A robot's connection box has an opening in its roof through which a fitter reaches the plugs. This part closes it. Datum: the centre of the opening, on the roof.

- The opening is 56 mm (x) by 300 mm (y), in flat steel sheet 2.5 mm thick.
- A rubber gasket 1.5 mm thick lies between roof and lid.
- The roof has M5 threads at x ±30, y ±166, and none along the long sides.
- The lid must press the gasket along the whole opening and keep out dust and splashes of cutting fluid.
- Flat room on the roof: x from −60 to +50, y ±195.
- People may lean on it or set tools down on it.
- The motors' 400 V cores run in the box, which has an earth wire of its own.
- 200 a year.

The threads sit only at the four corners, 332 mm apart, so the lid itself has to carry the pressure to the middle of the gasket. That calls for a stiff plate. I take aluminium 6061-T6, 12 mm thick. The second moment of its section is (12 / 2.5)³ = 111 times that of a 2.5 mm sheet; after allowing for aluminium's lower modulus it is still about 37 times as stiff as the same sheet in steel.

Even so, such a plate does not press the middle of a solid rubber gasket. Only 0.1 MPa on the two 17 mm strips along the sides makes 3.4 N per mm of length. With a second moment of 90 × 12³ / 12 = 12,960 mm⁴, that bows the lid by 5 × 3.4 × 332⁴ / (384 × 70,000 × 12,960) = 0.6 mm between the screws, while solid rubber 1.5 mm thick gives by some 0.05 mm. So I ask the gasket's designer for closed-cell sponge rubber, 3 mm thick, with 11 mm holes at the screws, in place of the 1.5 mm rubber. In each hole two M5 steel washers, 1 mm thick apiece, lie round the screw between roof and lid, so that the screws pull up hard on metal and the gasket stays 2 mm thick there. The washers are glued to the painted lid, so that none drops into the box when it is lifted off. At the sponge's 0.05 MPa or so the lid bows 0.3 mm, and the middle stays squeezed by 0.7 mm. The model below holds only the lid, without the gasket and the washers.

At 90 × 358 mm it overlaps the opening by 17 mm along the sides and 29 mm at the ends, where the screws pass. It weighs 90 × 358 × 12 mm³ × 2.7 g/cm³ = 1.0 kg, easily lifted off with one hand.

The outline is laser-cut with 4 mm corners, the four 5.5 mm holes are drilled, and the plate is painted, save for an 11 mm circle round each hole on top. There the screw heads bear on bare metal and earth the lid through the box, as gasket and paint insulate its underside and 400 V cores run below. There is nothing to bend or mould.

CAD program (build123d, mm):

```python
"""Box lid. z = 0 is its underside, which lies on the sponge gasket; washers at the screws hold it 2 mm above the roof."""

from collections import namedtuple
from functools import cache
from build123d import *

UP = Location()
PITCH = {3: 0.5, 4: 0.7, 5: 0.8, 6: 1, 8: 1.25, 10: 1.5, 12: 1.75, 16: 2, 20: 2.5, 24: 3}
TAP_DRILL = {3: 2.5, 4: 3.3, 5: 4.2, 6: 5, 8: 6.8, 10: 8.5, 12: 10.2, 16: 14, 20: 17.5, 24: 21}
CLEARANCE = {3: 3.4, 4: 4.5, 5: 5.5, 6: 6.6, 8: 9, 10: 11, 12: 13.5, 16: 17.5, 20: 22}
Cut = namedtuple("Cut", "kind place d depth cored stock lead length pitch", defaults=(0, 0, 0, 0, 0))


def corners(x, y, z=0):
    return [Pos(i * x, j * y, z) for i in (-1, 1) for j in (-1, 1)]


def at(z):
    return Pos(0, 0, z)


def holes(places, d, depth):
    return [Cut("drill", place, d, depth) for place in places]


def clear(places, size, depth):
    return holes(places, CLEARANCE[size], depth)


def tap_drill(size, pitch):
    return TAP_DRILL[size] if pitch == PITCH[size] else size - pitch


CHANNEL_CORNER = 7
LID_SIZE = (90, 358, 12)
LID_SCREWS = corners(30, 166, LID_SIZE[2])


def chamfered(profile):
    """The corners of a profile, with its chamfers worked in."""
    points = []
    for before, corner, after in zip(profile[-1:] + profile[:-1], profile, profile[1:] + profile[:1]):
        here = Vector(corner[:2])
        ends = [here + (Vector(other[:2]) - here).normalized() * corner[2] for other in (before, after)] if corner[2:] else [here]
        points += [(end.X, end.Y) for end in ends]
    return points


def outline(points):
    with BuildSketch() as sketch:
        with BuildLine():
            Polyline([point[:2] for point in points], close=True)
        make_face()
        for x, y, radius in (point for point in points if point[2:]):
            fillet(sketch.vertices().sort_by_distance((x, y, 0))[0], radius)
    return sketch.sketch


def turned(profile, place=UP, mode=Mode.ADD):
    revolve(place * (Plane.XZ * outline(chamfered(profile))), Axis(place), mode=mode)


def disc(d, z0, z1, place=UP, mode=Mode.ADD):
    with Locations(place * at((z0 + z1) / 2)):
        Cylinder(d / 2, abs(z1 - z0), mode=mode)


def block(x0, x1, y0, y1, z0, z1, place=UP, mode=Mode.ADD):
    with Locations(place * Pos((x0 + x1) / 2, (y0 + y1) / 2, (z0 + z1) / 2)):
        Box(abs(x1 - x0), abs(y1 - y0), abs(z1 - z0), mode=mode)


def prism(sketch, z0, z1, place=UP, mode=Mode.ADD):
    sketch = outline(sketch) if isinstance(sketch, list) else sketch
    extrude(place * at(z0) * sketch, z1 - z0, dir=Plane(place).z_dir, mode=mode)


def rounded(length, width, radius):
    return outline([(i * length / 2, j * width / 2, radius) for i, j in ((-1, -1), (1, -1), (1, 1), (-1, 1))])


def stadium(length, width):
    with BuildSketch() as sketch:
        SlotOverall(length, width)
    return sketch.sketch


@cache
def cutter(kind, d, depth, cored, stock, lead, length, pitch):
    with BuildPart() as tool:
        if kind == "slot":
            prism(stadium(length, d), -depth, stock)
        elif kind == "channel":
            prism(rounded(length, d, CHANNEL_CORNER), -depth, 1)
        elif length:
            block(-length / 2, length / 2, -d / 2, d / 2, 0, stock + 1)
        elif kind == "tap":
            core = tap_drill(d, pitch) / 2
            turned([(0, 0), (d / 2, 0), (d / 2, -depth), (core, -depth), (core, -depth - 2 * pitch), (0, -depth - 2 * pitch)])
        elif lead:
            turned([(0, 0), (d / 2 + lead, 0), (d / 2, -lead), (d / 2, -depth), (0, -depth)])
        else:
            disc(d, -depth, stock + (kind in ("face", "back")))
        if kind == "groove":
            disc(cored, -depth, 0, mode=Mode.SUBTRACT)
    return tool.part


def machine(cuts):
    add([cut.place * cutter(cut.kind, *cut[2:]) for cut in cuts], mode=Mode.SUBTRACT)


with BuildPart() as lid:
    prism(rounded(*LID_SIZE[:2], 4), 0, LID_SIZE[2])
    machine(clear(LID_SCREWS, 5, LID_SIZE[2]))

result = lid.part
```
